The housing of a robot's largest rotary joint holds gear and motor, and carries the next limb at a right angle.

Datum: output face z = 0 on the joint's axis; the limb leaves toward −x.

- Gear stack: 180 mm diameter, enters from z = 0 and seats at z = 121. It is held by 24 M6 bolts on a 167 mm circle that end at z = 138. On the same circle, at +x between two bolts, a 4 mm dowel stands 5 mm out of its rear face.
- Motor: centred in a 154 mm bore behind that seat, then 152 mm across up to z = 222.5; its electronics, 118 mm across, lie behind.
- Limb: spigot 166 by 24 mm, axis at z = 106, face at x = −121, with sixteen M8 radial threads 13 mm in and a 6 mm pin 7 mm in. The pin stands 6 mm out toward +z, midway between two threads. A rubber band is rolled on over the mouth and covers the screws.
- Three 5 mm cables, side by side, pass from the electrics beside the motor into the limb.
- A cap closes the rear and follows this part's outline.
- Loads: 1,800 N m of torque, 1,850 N m of tilt.
- Make 800 a year.

Two bores that cross at a right angle, with room for cables between, suit a casting. At 800 a year a sand mould with one core is enough, in A356. The seats get 2.5 mm of stock and are machined, as are the output face, the mouth, the seam and the holes; the rest stays as cast, under paint.

The 190 mm barrel has a wall of 5 mm round the gear stack and 7 mm round the motor. That leaves 12 mm beside the motor for the 5 mm cables on their way to the branch. A 17 mm ring at z = 121 stops the gear stack and takes its 24 threads.

The branch is 184 mm across its 166 mm bore. The 9 mm wall lets the M8 heads sink below the surface. The joint's torque bends the mouth, and the worst placed of the sixteen screws carries 2 × 1,800 / 0.083 / 16 = 2.7 kN. Tilt about the limb's axis twists it, and adds 1,850 / 0.083 / 16 = 1.4 kN across that, which makes 3.0 kN. Tilt square to both the limb and the joint's axis is worse, for it bends the mouth too: √(1,800² + 1,850²) = 2,580 N m, and 2 × 2,580 / 0.083 / 16 = 3.9 kN on the worst screw. An M8 of class 12.9 shears at about 23 kN. A notch in the mouth takes the pin, so the limb goes on in one position only.

The rear seam slopes at 16°. It is high on the branch side, where it clears the branch by about 26 mm. The barrel runs out into a rounded nose opposite.

The model, in CadQuery:

```python
"""Large housing."""

import math
import cadquery as cq

CLEARANCE = {8: 9}
SUNK_HEAD = 2.24  # ISO 10642, times the thread
SUNK_BELOW = 0.6  # a countersunk head lies this far under a round face
PLAY = 0.05
EDGE = 0.5  # lead-in on every turned edge
SEAM_SLANT = 16
CHIN_SLANT = 8
CAST_STOCK = 2.5
CARRIER_DOWEL_L = 20
STACK_SLIP = 4.2

# z runs from the output face to the cap; the branch points to -x, the nose to +x.
d = 190
wall = 7
nose = (70, 68)  # radius, and how far its centre lies off the axis
chin = 16  # where the nose begins
branch_z = 106
branch_x = 121
branch_d = 184
mouth_edge = 4  # the chamfer that leads the band on
seam = 197
top = 290
spigot = (166, 24)  # diameter, length
radial = (8, 16)  # thread, count
pin = 6  # clocks the spigot: diameter
seat = 180
neck = 154
bolts = (6, 130, 24, 167)  # thread, length, count, circle
race = (8, 28)  # two-row angular contact roller bearing: its z, width
gear = 75  # strain wave set: length
carrier_t = 10

race_top = race[0] + race[1]
shoulder = race_top + gear + carrier_t
shoulder_top = race[0] + bolts[1]
screw_z = -(spigot[1] / 2 + 1)  # radial screws, from the mouth
pin_z = -pin - 1
mouth = cq.Plane(origin=(-branch_x, 0, branch_z), xDir=(0, 0, 1), normal=(-1, 0, 0))
slant = math.radians(SEAM_SLANT)
seam_plane = cq.Plane(
    origin=(0, 0, seam),
    xDir=(math.cos(slant), 0, -math.sin(slant)),
    normal=(math.sin(slant), 0, math.cos(slant)),
)


def turned(profile):
    """Half a section on XZ from (diameter, z) points, revolved about Z."""
    points = [(w / 2, z) for w, z in profile]
    return cq.Workplane("XZ").polyline(points).close().revolve(360, (0, 0, 0), (0, 1, 0))


def egg(z, inset=0):
    """Plan of a housing: the barrel and its nose, joined by tangents."""
    r, tip, reach = d / 2 - inset, nose[0] - inset, nose[1]
    c = (r - tip) / reach
    s = math.sqrt(1 - c * c)
    return (
        cq.Workplane("XY", origin=(0, 0, z))
        .moveTo(r * c, r * s)
        .threePointArc((-r, 0), (r * c, -r * s))
        .lineTo(reach + tip * c, -tip * s)
        .threePointArc((reach + tip, 0), (reach + tip * c, tip * s))
        .close()
    )


def below_rising(w, z0, z):
    """What lies under a cone face that rises from the diameter w at z, out past the nose."""
    rim_z = z + (d - w / 2) * math.tan(math.radians(CHIN_SLANT))
    return turned([(w, z0), (2 * d, z0), (2 * d, rim_z), (w, z)])


def housing_body():
    """The outside of a housing."""
    return (
        egg(0)
        .extrude(top)
        .cut(below_rising(d, 0, chin))
        .union(cq.Workplane(mouth).circle(branch_d / 2).extrude(-branch_x))
        .edges()
        .filter(lambda e: e.geomType() not in ("LINE", "CIRCLE") and e.Center().x < 0)
        .fillet(d / 32)
    )


def housing_room(past=1):
    """What the sand core leaves: the room inside, but for the gear seat and the ring that the gear bolts to."""
    floor, rim = max(race_top, chin + wall), d - 2 * wall + 3
    cast_seat = seat - 2 * CAST_STOCK
    cast_mouth = spigot[0] - 2 * CAST_STOCK
    bore, under = neck - 2 * CAST_STOCK, shoulder - CAST_STOCK
    return (
        egg(floor, wall)
        .extrude(top + past - floor)
        .cut(below_rising(cast_seat, floor - 1, floor))
        .union(cq.Workplane("XY", origin=(0, 0, -past)).circle(cast_seat / 2).extrude(floor + 5 + past))
        .union(cq.Workplane(mouth).workplane(offset=past).circle(cast_mouth / 2).extrude(-branch_x - past))
        .cut(turned([(bore, under + 0.5), (rim, under - 0.5), (rim, shoulder_top + 1), (bore, shoulder_top)]))
    )


# The bores for the gear and the motor carrier, from the output face in.
seat_bores = turned([
    (0, 0),
    (seat + 2 * EDGE, 0),
    (seat, EDGE),
    (seat, shoulder),
    (neck + 2 * EDGE, shoulder),
    (neck, shoulder + EDGE),
    (neck, shoulder_top + 2),
    (0, shoulder_top + 2),
])

# The seat that takes the next spigot, from its face in.
mouth_seat = turned([
    (0, 0),
    (spigot[0] + 2 * EDGE, 0),
    (spigot[0], -EDGE),
    (spigot[0], -spigot[1] - 1),
    (0, -spigot[1] - 1),
])
edge = turned([
    (branch_d - 2 * mouth_edge - 2, 1),
    (branch_d + 2, -mouth_edge - 1),
    (branch_d + 2, 1),
])

# The notch in a mouth that takes the spigot's pin, under the band.
notch_floor = pin_z - pin / 2 - 0.5
pin_notch = (
    cq.Workplane(mouth)
    .workplane(offset=notch_floor)
    .center((spigot[0] + branch_d) / 4, 0)
    .rect((branch_d - spigot[0]) / 2 + 2, pin + PLAY)
    .extrude(1 - notch_floor)
)

# Countersunk radial screws round the mouth, looking outward.
screw_d = CLEARANCE[radial[0]]
sink = SUNK_HEAD * radial[0] + 2 * SUNK_BELOW
through = (branch_d - spigot[0]) / 2 + 1
screw = (
    turned([
        (0, 1),
        (sink, 1),
        (sink, 0),
        (screw_d, (screw_d - sink) / 2),
        (screw_d, -through - 1),
        (0, -through - 1 - 0.3 * screw_d),
    ])
    .rotate((0, 0, 0), (0, 0, 1), 45)
    .rotate((0, 0, 0), (0, 1, 0), 90)
    .val()
)
mouth_holes = (
    cq.Workplane(mouth)
    .workplane(offset=screw_z)
    .polarArray(branch_d / 2, 180 / radial[1], 360, radial[1])
    .eachpoint(lambda loc: screw.moved(loc), True)
)

# A ring of screws whose heads look toward the output.
bolt_holes = (
    cq.Workplane("XY", origin=(0, 0, shoulder - 1))
    .polarArray(bolts[3] / 2, 180 / bolts[2], 360, bolts[2])
    .circle(bolts[0] / 2)
    .extrude(shoulder_top + 3 - (shoulder - 1))
)

# A dowel's place in the ring of bolts.
dowel_top = shoulder + (CARRIER_DOWEL_L - carrier_t) / 2 + 1
dowel_hole = turned([
    (0, shoulder - 1),
    (STACK_SLIP, shoulder - 1),
    (STACK_SLIP, dowel_top),
    (0, dowel_top + 0.3 * STACK_SLIP),
]).translate((bolts[3] / 2, 0, 0))

housing = (
    housing_body()
    .cut(cq.Workplane(seam_plane).rect(4 * d, 4 * d).extrude(top))
    .cut(housing_room())
    .cut(seat_bores)
    .cut(cq.Workplane(obj=mouth_seat.val().moved(mouth.location)))
    .cut(cq.Workplane(obj=edge.val().moved(mouth.location)))
    .cut(pin_notch)
    .cut(mouth_holes)
    .cut(bolt_holes)
    .cut(dowel_hole)
)

result = housing
```
